- Stem of the loose key that winds a tin robot; a pair of flat wings is fixed to its outer end.
- Datum: the tip of the robot's winding arbor. From there a pointed 2.5 mm square runs 5 mm inward and ends at a 3.2 mm round shoulder.
- The tip is hidden 1.5 mm inside the body wall, behind a 6 mm hole. The user has to find it blind.
- Outside, from 5 to 11.5 mm beyond the tip, the robot's arm comes within 3.1 mm of the axis. The wings must turn outside it.
- The wings are 0.8 mm steel with a 1.4 mm hole, 1.8 mm from the edge that meets the stem.
- Hand torque up to 0.45 N m. No soldering. 50,000 a year.

The stem must be slim, strong and easy to aim. I head it from C10C wire and nickel it. At 4.8 mm across it passes the 6 mm hole with 0.6 mm all round, and also the arm.

The square socket is 2.6 mm wide and 6 mm deep. A countersink opens its mouth to 4 mm, so the arbor's point slides in without being seen. The cone seats on the round shoulder. From there 17.6 mm of stem puts the wings 12.6 mm outside the tip, 1.1 mm beyond the arm.

The outer end is slotted 0.8 mm wide and 3.6 mm deep for the wings. Its two prongs are dimpled 0.3 mm into the wings' hole, which holds them without solder.

Round the socket, 450 N mm gives roughly 450 × 2.4/44.5 = 24 MPa in shear. The slotted end is weaker, so its prongs are to be tested.

CAD program (build123d, mm):

```python
"""Key barrel. z runs outward along its axis, from the floor of the wings' slot. With the key seated, the arbor's tip is at z = -12.6."""

from math import radians, tan
from build123d import *

Y = Vector(0, 1, 0)
Z = Vector(0, 0, 1)
PLAY = 0.1  # of the arbor's square in the socket
LEAD = 0.2  # lead-in of pins and bores
KEY_SQUARE = 2.5
KEY_T = 0.8
BARREL_D, BARREL_L, BARREL_GRIP, SOCKET_L, SOCKET_MOUTH, DIMPLE_D, DIMPLE_H = 4.8, 18, 3.6, 6, 4, 1.4, 0.3


def outline(corners):
    """A polygon of corners (x, y) or (x, y, radius)."""
    edges, ends = [], []
    for (x, y, *radius), (a, b) in zip(corners, turns(corners)):
        run = radius[0] * tan(radians(a.get_angle(b) / 2)) if radius else 0
        ends.append((Vector(x, y) - a * run, Vector(x, y) + b * run))
        if run:
            edges.append(Edge.make_tangent_arc(ends[-1][0], a, ends[-1][1]))
    edges += [Edge.make_line(p[1], q[0]) for p, q in zip(ends, ends[1:] + ends[:1]) if (p[1] - q[0]).length > 1e-6]
    return filled(edges)


def filled(edges):
    face = Face(Wire(edges))
    return face if face.normal_at().Z > 0 else -face


def turns(points):
    """The directions before and after each point of a closed run."""
    spots = [Vector(p[:2]) for p in points]
    ways = [(b - a).normalized() for a, b in zip(spots, spots[1:] + spots[:1])]
    return list(zip(ways[-1:] + ways[:-1], ways))


def steps(start, lengths):
    """The half section (r, z) of a pin from (diameter, where it ends), with a lead-in at both ends."""
    side, z = [], start
    for d, end in lengths:
        side += [(d / 2, z), (d / 2, end)]
        z = end
    r0, r1 = side[0][0], side[-1][0]
    return [(0, start), (r0 - LEAD, start), (r0, start + LEAD), *side[1:-1], (r1, z - LEAD), (r1 - LEAD, z), (0, z)]


def half(corners):
    return Plane.XZ * outline(corners)


SOCKET_CONE = (SOCKET_MOUTH - KEY_SQUARE) / 2  # a countersink that finds the arbor's point
BARREL = [(0, SOCKET_CONE - BARREL_L), (KEY_SQUARE / 2, SOCKET_CONE - BARREL_L), (SOCKET_MOUTH / 2, -BARREL_L), *steps(-BARREL_L, [(BARREL_D, BARREL_GRIP)])[1:]]
closed = True

with BuildPart() as barrel:
    revolve(half(BARREL), Axis.Z)
    with BuildSketch(Plane.XY.offset(-BARREL_L)):  # fits the arbor's 2.5 square
        Rectangle(KEY_SQUARE + PLAY, KEY_SQUARE + PLAY)
    extrude(amount=SOCKET_L, mode=Mode.SUBTRACT)
    with BuildSketch():
        Rectangle(2 * BARREL_D, KEY_T)
    extrude(amount=BARREL_GRIP, mode=Mode.SUBTRACT)
    for out in (Y, -Y) if closed else ():  # each prong is dimpled into the wings' hole
        for reach, mode in ((KEY_T / 2, Mode.ADD), (BARREL_D / 2, Mode.SUBTRACT)):
            with BuildSketch(Plane(out * reach + Z * BARREL_GRIP / 2, z_dir=out)):
                Circle(DIMPLE_D / 2)
            extrude(amount=-DIMPLE_H, mode=mode)

result = barrel.part
```
